Wires are bolted to a test switch block on this part. The datum is the face of the plastic base. Above it come a 1.5 mm metal terminal with a 5 mm hole, the wire's lug, a 1 mm test ear and a #10-32 nut 11.5 mm high, tightened to 2 N·m. Below it the base has a square pocket, 7.3 mm wide and 4 mm deep, then 3.5 mm of plastic with a 4.3 mm hole, and an open space where a 1.2 mm spring washer and a #8-32 nut 3.2 mm high are to hold the part down. On four of the twenty in each block, only 2.3 mm of the pocket is in the base itself. The earthed bracket is 19 mm below the datum, and a 0.8 mm plastic sheet on the base's underside shuts it off from the studs, which are live at up to 600 V. Each year takes 200,000.

Tightening a wire must neither turn the stud nor squeeze the plastic under the terminal. A 7 mm square, 4 mm high, sits in the pocket flush with the base. It stops the turning, and its top is wider than the terminal's hole, so the upper nut clamps metal against metal.

At 2 N·m each flat pushes with about 215 N over half its width. That averages 15 MPa in the full pocket and 27 MPa in the shallow ones, low for a rigid moulding.

The upper thread stands 19.7 mm high. Terminal, ear and nut take 14 mm, which leaves 5.7 mm for lugs. The #8-32 tail is 9.5 mm long: plastic, washer and nut take 7.9 mm. Its tip ends at least 4.7 mm above the plastic sheet and 5.5 mm above the bracket.

Brass conducts and doesn't rust. Heading the square between two extruded ends and rolling both threads wastes far less metal than turning them from 7 mm square bar.

CAD program (FreeCAD, mm):

```python
"""Terminal stud."""

import FreeCAD as App
import Part
from FreeCAD import Vector

STUD_D = 4.83
SCREW_D = 4.17
STUD_L, THREAD_CHAMFER = 19.7, 0.5
SQUARE_W = 7
SQUARE_H = 4
SQUARE_R = 0.5
TAIL_L = 9.5

stud = Part.makeCylinder(STUD_D / 2, STUD_L)
top_edge = max(stud.Edges, key=lambda e: e.CenterOfMass.z)
stud = stud.makeChamfer(THREAD_CHAMFER, [top_edge])

tail = Part.makeCylinder(SCREW_D / 2, SQUARE_H + TAIL_L, Vector(0, 0, -SQUARE_H - TAIL_L))
bottom_edge = min(tail.Edges, key=lambda e: e.CenterOfMass.z)
tail = tail.makeChamfer(THREAD_CHAMFER, [bottom_edge])

square = Part.makeBox(SQUARE_W, SQUARE_W, SQUARE_H, Vector(-SQUARE_W / 2, -SQUARE_W / 2, -SQUARE_H))
upright_edges = [e for e in square.Edges if e.BoundBox.ZLength > SQUARE_H / 2]
square = square.makeFillet(SQUARE_R, upright_edges)

result = square.multiFuse([stud, tail]).removeSplitter()
Part.show(result)
```
